Conveyor legs of 50 mm square stainless tube have to be fixed under the conveyor's 50 mm wide bottom flange, and this part makes the joint. The flange has two M6 threads; from the leg's axis they lie 38 mm to either side along the conveyor and 8 mm toward its outer edge. The screws come from below and have 14.2 mm flanges. Legs are joined in pairs by welding before they meet the conveyor, so their places vary by up to about 1 mm. A push along the conveyor bends the joint with 35 N m. Ten go into each machine, 600 a year, and all are wiped with a damp cloth.

Laser-cut plate does the whole job: 100 × 50 mm, in 304, welded flat on the tube's end, which it also closes. Its width is that of leg and flange, so nothing sticks out.

The screws stand outside the tube, 13 mm from its face. With a screw flange of 7.1 mm radius, 6 mm remain for the weld bead.

The bending moment pulls one screw with 35,000 / 76 = 460 N. At the tube's face that gives 460 × 13 / 300 = 20 MPa in 6 mm plate. A 3 mm plate would see 80 MPa and bend eight times as far, and the conveyor would rock.

Both holes are 8 mm for M6, which gives 1 mm all round for what the welds have pulled. The screws' broad flanges still cover them.

The model, in CadQuery:

```python
"""Leg cap."""

import cadquery as cq

WELDMENT_HOLE = 8
LEG = 50
LEG_CAP = (100, 50, 6)
LEG_BOLT_X = 38
LEG_BOLT_Y = 17

radius = 3
holes = [(x, LEG_BOLT_Y - LEG / 2) for x in (-LEG_BOLT_X, LEG_BOLT_X)]

plate = (
    cq.Workplane("XY")
    .box(*LEG_CAP, centered=(True, True, False))
    .edges("|Z")
    .fillet(radius)
    .faces(">Z")
    .workplane(origin=(0, 0, 0))
    .pushPoints(holes)
    .hole(WELDMENT_HOLE)
)

result = plate
```
